- **Task:** holds a walking frame's side open. It springs up into a hole in a steel link when that hole passes over, and is pushed down by a 3 mm plastic peg to release.
- **Datum:** the top of the 25 mm cross tube in which it slides, wall 1.2 mm.
- **Guides:** an 11 mm hole in the tube's top and a 5 mm hole in line in its floor.
- **Link:** 2.5 mm thick, underside at +3 mm, with a 9.5 mm lock hole. Before that, a slot 6.8 mm wide passes over the pin, which must not enter it.
- **Spring:** 8 mm outside, 6.6 mm inside, standing on the tube's floor. It needs 11 mm of height with the pin held down.
- **Load:** 600 N sideways from the link, with as little play as possible.
- **Use:** several times a day, damp, no oil.
- **Volume:** 200,000 a year.

Play decides this part, so it is guided at two places 24 mm apart. A 10.9 mm body runs in the top hole and a 4.9 mm stem in the floor, each with 0.1 mm of play. The spring sits round the stem and pushes under the body.

The nose is 9.4 mm at its root and tapers to 8.9 mm, so it finds the hole and then fills it. It is wider than the slot and rides over its edges. At 3 mm high it passes right through the link, until the body's shoulder meets the link and ends the stroke. The link thus also keeps the pin in.

The weakest place is the stem's root. The link's 600 N puts 122 N on the stem at the floor, 15.4 mm away, which gives 163 MPa. Cold-headed C10C carries that. The body is 12 mm long and leaves the spring its 11 mm. The pin is zinc plated.

The part in CadQuery (millimetres):

```python
"""Lock pin. Nose, head and stem, down from z = 0, the nose's tip, which is 3 mm above the tube's top with the pin held down and 6 mm above it when locked. The tapered nose finds the lock hole and fills it; it is wider than the slot, on whose edges it rides."""

import cadquery as cq

CLOSE_PLAY = 0.1  # for the fits that carry the lock's load
STEM_HOLE = 5
STEM_L = 20
LOCK_HOLE, PIN_HOLE, NOSE_H, NOSE_TAPER, PIN_H = 9.5, 11, 3, 0.25, 12
NOSE_D, PIN_D, STEM_D = (hole - CLOSE_PLAY for hole in (LOCK_HOLE, PIN_HOLE, STEM_HOLE))

pin = (
    cq.Workplane("XZ")
    .polyline([
        (0, 0),
        (NOSE_D / 2 - NOSE_TAPER, 0),
        (NOSE_D / 2, -NOSE_H),
        (PIN_D / 2, -NOSE_H),
        (PIN_D / 2, -NOSE_H - PIN_H),
        (STEM_D / 2, -NOSE_H - PIN_H),
        (STEM_D / 2, -NOSE_H - PIN_H - STEM_L),
        (0, -NOSE_H - PIN_H - STEM_L),
    ])
    .close()
    .revolve(360, (0, 0, 0), (0, 1, 0))
    .faces("<Z or >Z")
    .edges()
    .fillet(0.5)
)

result = pin
```
